- Closes the board side of a sheet-metal module cage and forms the outer face of four ports.
- Datum: x from the cage's rear (mouths at 62.5), y from its centre, z from its top. Port face at z 24.95; board at z 25.5.
- Connectors fill the space behind x 14.6.
- Side walls have outer faces at y ±28.625 and, in front of x 14.6, edges at z 24.7. Three inner walls, 0.25 thick, stand at y -14.25, 0 and 14.25. All five carry board pins with shoulders 1.5 wide at x 19, 27, 35, 43 and 51, which must pass.
- Inner walls have tabs to fold over the plate: 1.7 wide at x 23 and 39, 1.3 wide at x 54.5.
- Side walls have catches 1.3 wide, 0.4 proud, at x 25.4 and 41.4, z 22.6, and a locating tab 1.6 wide at x 21.3 that reaches 0.6 inwards in the plate's plane.
- A 0.05 collar wraps the cage in front of x 52, with ears on the sides from x 46.5. The ears' edges towards the board slant from z 19.4 there to z 24.5 at x 51.95.
- Air holes at most 3. 200,000 a year, fitted in one straight push.

Only 0.55 lies between the port face and the board, so the plate is a single sheet of nickel silver 0.25 from a progressive die.

Its flanges lie outside the side walls and are 3.2 deep. Lobes 4.0 wide reach 1.0 further at the catches, to give metal round the catch windows. The catches hold by only about 0.1, so the inner walls' tabs, folded over the plate, do the lasting work.

The side walls' pins stand exactly where the flanges bend. Windows therefore run right through the bends, 2.0 wide at a single pin. Slits of 2.6 x 0.45 pass the inner walls' pins, with a longer one at x 51. In front of x 49.9 the flanges stop and the plate ends 0.5 short of the walls' outer faces, which leaves the outside flat for the collar and room for its bends. Twenty vents of 2.0 pass air.

The part in CadQuery (millimetres):

```python
"""Floor plate."""

from math import sqrt
import cadquery as cq

T, R = 0.25, 0.25  # sheet, inside radius
LENGTH, HEIGHT = 62.5, 25.2
PORT_W = 14.0
PITCH = PORT_W + T
COLUMNS = [(i - 1.5) * PITCH for i in range(4)]
DIVIDERS = [-PITCH, 0, PITCH]
WALL = 2 * PITCH  # middle of a side wall
SIDE = WALL + T / 2  # its outer face
RIM = HEIGHT - T - R  # wall edges end where the bends over them begin
EDGE = T + R
SLIT = T + 0.2
PINS = [19 + 8 * i for i in range(5)]
PIN_SLOT = 2.6
PIN_WINDOW = 2.0
VENT, VENT_SPREAD = 2.0, 3.8
FLOOR_VENTS, FLOOR_VENT_STEP = 39.2, 5.7
FLOOR_REAR, SKIRT, LOBE, LOBE_W = 14.6, 22.0, 21.0, 4.0
STOP_X, STOP_W, STOP_REACH = 21.3, 1.6, 0.6  # a wall tab that places the floor plate
FLOOR_LANCES = [(x, 22.6, 1.3, 1.1, 0.4) for x in (25.4, 41.4)]
FLOOR_TABS = [23, 39]
COLLAR_TAB, COLLAR_TAB_W = 54.5, 1.3


def span(plane, u0, u1, v0, v1):
    """Draws a rectangle between two pairs of limits."""
    return plane.moveTo((u0 + u1) / 2, (v0 + v1) / 2).rect(abs(u1 - u0), abs(v1 - v0))


def staggered(first, step, rows):
    """Vent places of all columns as (along, y): two and one in turn."""
    return [(first + i * step, c + y) for c in COLUMNS for i in range(rows) for y in ([0] if i % 2 else [-VENT_SPREAD, VENT_SPREAD])]


skirt_end = PINS[-1] - PIN_WINDOW / 2 - 0.1

# bent sheet: board side and two flanges
rear = cq.Workplane("YZ", origin=(FLOOR_REAR, 0, 0))
inside = (
    span(rear, -SIDE, SIDE, LOBE, HEIGHT - T)
    .extrude(skirt_end - FLOOR_REAR)
    .edges("|X and >Z")
    .fillet(R)
)
plate = (
    span(rear, -SIDE - T, SIDE + T, LOBE, HEIGHT)
    .extrude(skirt_end - FLOOR_REAR)
    .edges("|X and >Z")
    .fillet(R + T)
    .cut(inside)
)

# flanges: lobes, catch windows, and a slant beside the collar
side = cq.Workplane("XZ")
skirt = span(side, FLOOR_REAR, skirt_end, LOBE, SKIRT).extrude(SIDE + T, both=True)
for x, *_ in FLOOR_LANCES:
    skirt = skirt.cut(span(side, x - LOBE_W / 2, x + LOBE_W / 2, LOBE, SKIRT).extrude(SIDE + T, both=True))
plate = plate.cut(skirt)
for x, z, w, l, barb in FLOOR_LANCES:  # windows snap over the lances, with 0.25 to spare at the tip
    tip = z - (sqrt(l * l - barb * barb) - l / 2 + 0.25)
    window = span(side, x - w / 2 - 0.2, x + w / 2 + 0.2, tip, z + l / 2 + 0.05)
    plate = plate.cut(window.extrude(SIDE + T, both=True))
slant = (
    cq.Workplane("XZ")
    .polyline([(skirt_end - 1, SKIRT), (skirt_end, SKIRT), (skirt_end, SKIRT + 1)])
    .close()
    .extrude(SIDE + T, both=True)
)
plate = plate.cut(slant)

collar = cq.Workplane("XY", origin=(0, 0, HEIGHT - T))
plate = plate.union(span(collar, skirt_end, LENGTH, EDGE - SIDE, SIDE - EDGE).extrude(T))

floor = cq.Workplane("XY", origin=(0, 0, RIM - 0.5))
vents = floor.pushPoints(staggered(FLOOR_VENTS - FLOOR_VENT_STEP, FLOOR_VENT_STEP, 3)).circle(VENT / 2).extrude(1)
plate = plate.cut(vents)
slots = (
    cq.Workplane("XY", origin=(0, 0, RIM - 0.5))
    .pushPoints([(x, y) for x in PINS[:-1] + FLOOR_TABS for y in DIVIDERS])
    .slot2D(PIN_SLOT, SLIT)
    .extrude(1)
)
plate = plate.cut(slots)

openings = [
    (PINS[-1] - PIN_SLOT / 2, COLLAR_TAB + COLLAR_TAB_W / 2 + 0.1, y - SLIT / 2, y + SLIT / 2)
    for y in DIVIDERS
]
for s in (-1, 1):  # windows through the bends for the walls' pins and stops
    for x in PINS[:-1]:
        openings.append((x - PIN_WINDOW / 2, x + PIN_WINDOW / 2, s * (SIDE - EDGE), s * (SIDE + T)))
    openings.append((PINS[0], STOP_X, s * (SIDE - EDGE), s * (SIDE + T)))
    openings.append((STOP_X - STOP_W / 2 - 0.1, STOP_X + STOP_W / 2 + 0.1, s * (SIDE - T - STOP_REACH - 0.1), s * (SIDE + T)))
for limits in openings:
    plate = plate.cut(span(cq.Workplane("XY", origin=(0, 0, RIM - 0.5)), *limits).extrude(1))

result = plate
```
